In a therapy robot, a motor rises and sinks behind the cabinet's fixed front panel. This piece travels with the motor and keeps fingers out of the slot above that panel.

Heights are from the floor, with the motor 30 mm above its lowest position; from there it moves 30 down and 220 up. Plan origin on the motor axis, patient toward -y.
- Fixed panel: 1.5 thick, top edge at 460. Its front face has two flanks at 45° that meet at (0, -8), rounded R85.
- Fixed side panels, in line with the flanks: above 460 their edges stand 128 from the motor axis and bound the slot, up to a top frame at 571.
- Motor cover above: underside at 522.
- Curved guard walls, 113 outside radius, from 390 up to 535, meet this piece at both ends and carry it.
- Cabinet floor at 162. Behind stands a transformer 176 across, centred on (0, 62), top at 252.
- Load: a push by hand. Must not touch the panel as it travels. 60 a year.

The top of travel sets the height. The lower edge is at 225, so after a rise of 220 it stands at 445 and still laps the panel's top edge by 15 mm. At the bottom it comes to 195, 33 mm clear of the floor. The upper edge stops at 520, 2 mm under the motor cover.

In plan it follows the panel with a 3 mm gap: near enough to keep a finger out, wide enough for sheet tolerances. That makes the front face R89.5 at the nose, with straight flanks out to the guard walls. Even at the nose it passes about 11 mm in front of the transformer.

The sides are not safe until each side panel has a strip. The flanks end with the guard walls at 113 from the motor axis and the side panels begin at 128, so above 460 the bare edges leave a gap of 15 mm on each side, where a finger can reach round the flank and be caught under a guard wall as the motor sinks. I ask the side panels' designer for a fixed strip on each, from 460 up to 571, that reaches 11 mm past the panel's edge and leaves 4 mm to the guard. The strips are screwed on after the front panel, which goes in from above and would not pass them. No robot may run without them.

I cut it from 1.5 mm DC01 and roll the nose, since a sharp fold would not follow the panel. The flanks stay flat, and their ends are welded to the guard walls. The bend itself stiffens the sheet, so it needs no flange.

The part in build123d (millimetres):

```python
"""Guard apron."""

import math
from build123d import *

KNEE_Y = -8
KNEE_R = 85
KNEE_ANGLE = 45
PANEL_T = 1.5
GUARD_R = 113
GUARD_GAP = 3
APRON_Z = 225
LOWER_FACE = 675
COVER_END = -153


def polar(r, angle, centre=(0, 0)):
    return centre[0] + r * math.cos(math.radians(angle)), centre[1] + r * math.sin(math.radians(angle))


def turns(corners, closed):
    """Each corner with its radius, the ways in and out, and the angle that the line turns to the left there."""
    points = [Vector(c[0], c[1]) for c in corners]
    for k, p in enumerate(points):
        into, out = (p - points[k - 1]).normalized(), (points[(k + 1) % len(points)] - p).normalized()
        if not closed:
            into, out = (out if k == 0 else into), (into if k == len(points) - 1 else out)
        yield p, (corners[k][2] if len(corners[k]) > 2 else 0), into, out, math.atan2(into.cross(out).Z, into.dot(out))


def path(corners, closed=False):
    """Lines and arcs through corners (x, y) or (x, y, radius)."""
    edges, ends = [], []
    for p, r, into, out, angle in turns(corners, closed):
        back = r * math.tan(abs(angle) / 2)
        ends.append((p - into * back, p + out * back))
        if back > 1e-6:
            edges.append(Edge.make_tangent_arc(ends[-1][0], into, ends[-1][1]))
    pairs = zip(ends, ends[1:] + ends[:closed])
    return edges + [Edge.make_line(a[1], b[0]) for a, b in pairs if (a[1] - b[0]).length > 1e-6]


def shifted(corners, by, closed=False):
    """The same line, moved to its left."""
    moved = []
    for p, r, into, out, angle in turns(corners, closed):
        way = (into + out).normalized()
        q = p + Vector(-way.Y, way.X) * (by / math.cos(angle / 2))
        moved.append((q.X, q.Y, max(r - math.copysign(1, angle) * by, 0) if r else 0))
    return moved


def outline(corners):
    face = Face(Wire.combine(path(corners, True))[0])
    return face if face.normal_at().Z > 0 else -face


def strip(corners, thickness):
    """The section of a bent sheet that lies to the left of the line."""
    return outline([*corners, *shifted(corners, thickness)[::-1]])


def level(z, way=1):
    """A horizontal plane at height z that faces up, or down if `way` is -1."""
    return Plane((0, 0, z), (1, 0, 0), (0, 0, way))


def prism(plane, face, length, mode=Mode.ADD):
    extrude(plane * face, length, dir=plane.z_dir, mode=mode)


KNEE_TIP = (0, KNEE_Y)
LOWER_COVER_Z = LOWER_FACE + COVER_END

end = polar(GUARD_R + KNEE_Y * math.sin(math.radians(KNEE_ANGLE)), -KNEE_ANGLE, KNEE_TIP)
with BuildPart() as apron:
    line = shifted([(-end[0], end[1]), (*KNEE_TIP, KNEE_R), end], PANEL_T + GUARD_GAP)
    prism(level(APRON_Z), strip(line, PANEL_T), LOWER_COVER_Z - 2 - APRON_Z)

result = apron.part
```
